A robot mower's wheel drive is screwed to the outside of the chassis, and rain must not get in round it. We need 120,000 of these seals a year.

All positions are from the drive's axis:

- The drive's flat mounting face is a 42 mm circle with three ears, 13.8 mm wide, 120° apart, with round ends centred on a 54 mm circle. Nothing should show beyond it.
- The chassis wall has a 36.3 mm opening.
- A 36 mm steel cylinder of the drive passes through that opening.
- Three chassis bosses, 9 mm in diameter, enter the ears on the 54 mm circle.
- When the screws are tight, the bosses hold face and wall 1.5 mm apart.
- The seal must stay on the drive by itself until it is mounted.
- It meets weather, and gear grease on its inner edge.

The gap is fixed at 1.5 mm, so thickness sets the squeeze. A 2 mm sheet is pressed by 0.5 mm, a quarter of its height, which a soft rubber allows without much force on the screws. Chloroprene bears both weather and grease.

The shape is flat and has one thickness, so a steel-rule die cuts it from sheet. It is a plain ring, 39 mm outside. The ears need no rubber: the bosses set the gap, and the ring alone closes the opening.

The bore is 35.2 mm. Stretched by 2% over the 36 mm cylinder, the gasket holds itself in place until assembly. On the cylinder the ring is 39.7 mm outside, which gives a sealing land of 1.7 mm round the chassis opening; the squeeze widens it to about 2.3 mm.

The outside is well short of the face's edge because rubber keeps its volume and the steel cylinder blocks its way inward, so the squeeze drives it outward. A gasket cut to the outline of the face would reach about 44.7 mm between the ears, and show 1.3 mm beyond the face. The stretch would also carry its ears out by about 0.3 mm, more than the 0.2 mm of play that 9.4 mm holes give the bosses. The plain ring reaches about 40.9 mm when squeezed. That is 0.5 mm inside the 42 mm edge all round, and well clear of the bosses, which come no nearer to the axis than 22.5 mm.

The part in FreeCAD (millimetres):

```python
"""Gasket."""

import FreeCAD as App
import Part
from FreeCAD import Vector

GASKET_T, GASKET_BORE = 2, 35.2  # 40 Shore A, stretched over the 36 mm cylinder
GASKET_D = 39  # squeezed to 1.5, it reaches about 40.9, inside the 42 mm face


gasket = Part.makeCylinder(GASKET_D / 2, GASKET_T)
gasket = gasket.cut(Part.makeCylinder(GASKET_BORE / 2, GASKET_T))

result = gasket
Part.show(result)
```
